Dust and splashed coolant must stay out of the wiring room in a robot arm's foot. This part seals the joint between the foot and its flat bottom cover.

Requirements, measured from the foot's axis, with 0° at the cable socket:
- Foot side: a machined flat ring, from the Ø83.3 opening out to a Ø109 recess wall.
- Cover side: a flat disc, Ø108, of 1.5 mm aluminium.
- Four M3 screws pass between the two on Ø97, at 45° and every 90° after that.
- The faces are drawn together to 0.8 mm.
- It must survive oil mist and being refitted after service.
- Yearly need: 1,500.

The faces are flat and the seal is static, so a flat ring is enough and no groove has to be machined. I die cut it from soft closed-cell NBR foam, 1.5 mm thick, which stands oil. A 1 mm sheet of solid NBR, closed to 0.8 mm, would be squeezed by 20%, but the cover is too thin to do that. Solid NBR with a modulus of about 5 MPa needs at least 1 MPa for it, which is 3.6 kN over the ring. The screws stand 76 mm apart along their circle, and some 200 N already bows the cover between them by the whole 0.2 mm. So a solid gasket would be pinched at the screws and could leak between them.

A steel spacer of Ø6 x 0.8 mm round each screw sets the gap, and stops a refitted cover from crushing the foam. Each arm needs four, bought loose with a 3.2 mm bore, so they aren't in the model below. The foam must be a grade that presses with about 0.05 MPa when closed to 0.8 mm, which is 175 N over the ring. The cover then bows by about 0.2 mm, and 0.5 mm of squeeze remains between the screws.

The outside is Ø108, flush with the cover. The bore is Ø84, just clear of the Ø83.3 opening, so no rubber hangs into the wiring room. That makes the ring 12 mm wide.

The screws and their spacers pass through 6.4 mm holes on Ø97. Inside them 3.3 mm of unbroken foam remains, and this is the band that seals. The 2.3 mm outside them keeps the holes from tearing out when the gasket is handled.

The part in FreeCAD (millimetres):

```python
"""Foot gasket."""

import FreeCAD as App
import Part
from FreeCAD import Vector

SPACER_HOLE = 6.4  # for a steel spacer of 6 x 0.8 round each screw


def around(count, first=0):
    return [first + k * 360 / count for k in range(count)]


FOOT_ROOM = 84
COVER_D = 108
COVER_GASKET = 1.5  # soft foam, free; the spacers let it close to 0.8
COVER_SCREW_CIRCLE = 97
COVER_SCREW_ANGLES = around(4, 45)


def places(circle, angles, z):
    """The places of a ring of screws or holes at height z."""
    return [App.Rotation(Vector(0, 0, 1), a).multVec(Vector(circle / 2, 0, z)) for a in angles]


gasket = Part.makeCylinder(COVER_D / 2, COVER_GASKET)
bore = Part.makeCylinder(FOOT_ROOM / 2, COVER_GASKET)
holes = [
    Part.makeCylinder(SPACER_HOLE / 2, COVER_GASKET, spot)
    for spot in places(COVER_SCREW_CIRCLE, COVER_SCREW_ANGLES, 0)
]
gasket = gasket.cut([bore] + holes)

result = gasket
Part.show(result)
```
